An upright chute on a contest robot guides a 40 mm ball, and below its mouth the ball is pinched against the back panel. This part is the chute's outer side. It also has to keep the ball from slipping off the panel's open end.

Datum: y forward from the back panel's front face, z up from the chute's mouth.

- The back panel runs from z −53 to 262. The front panel runs from z 0 to 262, with its inner face at y 66. Each has a rebate 2 mm deep for this part.
- Below the mouth the ball's centre is at y 22.
- A jaw swings in below the mouth and crosses this part's plane. Its face comes as near as y 36.
- A servo on the front panel can put 1 N m into the chute, in this part's plane.
- One a year.

Above the mouth the part is a plain side wall; below it only a narrow cheek may remain, because the jaw needs the space. That outline is routed from 4 mm plywood.

The upper part is 66 + 2 + 2 = 70 mm deep, so it fills both rebates and is glued front and back over 262 mm. The servo's 1 N m is then only about 4 N at the ends of that height.

The cheek runs down the full 53 mm of the back panel and is 30 mm deep, of which 2 mm lie in the rebate. It stands out to y 28, so it covers the ball's centre at y 22 by 6 mm, and a ball pushed sideways meets a flat face and not an edge. The jaw still passes with 8 mm to spare.

The inside corner of the step has the cutter's 2 mm radius, which also avoids a notch where the cheek would crack.

CAD program (FreeCAD, mm):

```python
"""Cheek side. The left chute's outer wall, which runs down beside the back panel's lower end.

x runs backward from the wall's front edge, so the back panel's front face lies at x = 68; y runs up from the chute's mouth.
"""

import math

import FreeCAD as App
import Part
from FreeCAD import Vector

PLY = 4
REBATE = 2
ROUTER_R = 2
CHUTE_DEPTH = 74
TALL = 262
APRON = 53
CHEEK = 30
SIDE_DEPTH = CHUTE_DEPTH - 2 * (PLY - REBATE)

step = SIDE_DEPTH - CHEEK

# Routed plywood: inside corners keep a radius
outline = Part.makePolygon([
    Vector(step, -ROUTER_R, 0),
    Vector(step, -APRON, 0),
    Vector(SIDE_DEPTH, -APRON, 0),
    Vector(SIDE_DEPTH, TALL, 0),
    Vector(0, TALL, 0),
    Vector(0, 0, 0),
    Vector(step - ROUTER_R, 0, 0),
])
mid = ROUTER_R * (1 - math.sqrt(0.5))
corner = Part.Arc(
    Vector(step - ROUTER_R, 0, 0),
    Vector(step - mid, -mid, 0),
    Vector(step, -ROUTER_R, 0),
).toShape()

face = Part.Face(Part.Wire(outline.Edges + [corner]))
result = face.extrude(Vector(0, 0, PLY))
Part.show(result)
```
